Please design the foot that carries one leg of a robot's steel pedestal and ties it to a concrete floor. The leg is a 60 × 60 × 4 mm square steel tube, standing upright. One M16 floor anchor holds the foot. Its centre lies 75 mm from the leg's axis, square to one of the tube's sides; on it go a 30 mm washer and a nut of 24 mm across flats, which a fitter must reach with a socket. In an emergency stop the anchor is pulled with up to 7.2 kN. The floor is wet, and soil dust lies on it. We need 1,200 a year.

The anchor stands 45 mm from the tube's face, so 7.2 kN bends the plate there with 324 N m. A plate 100 mm wide and 15 mm thick has a section modulus of 3,750 mm³, which gives 86 MPa, well within S235. That steel also welds readily to the leg.

The outline is 150 × 100 mm. It leaves 10 mm behind the leg and 20 mm on each side for the weld. The washer ends 30 mm short of the tube, which is room for the socket. The hole is 18 mm, so a stud drilled 1 mm off its mark still fits, and 26 mm of steel remains beyond it.

A flat plate with one hole is a laser job with no machining. The corners are rounded to 8 mm, and tumbling takes off the burr before the pedestal is welded and painted.

The model, in CadQuery:

```python
"""Pedestal foot. The origin is the middle of the plate's underside, which lies on the floor; the leg's axis stands at x = -35."""

import cadquery as cq

FOOT_L = 150
FOOT_W = 100
FOOT_T = 15
ANCHOR_X = 40
ANCHOR_D = 18

result = (
    cq.Workplane("XY")
    .rect(FOOT_L, FOOT_W)
    .extrude(FOOT_T)
    .edges("|Z")
    .fillet(8)
    .faces(">Z")
    .workplane(origin=(ANCHOR_X, 0, FOOT_T))
    .hole(ANCHOR_D)
)
```
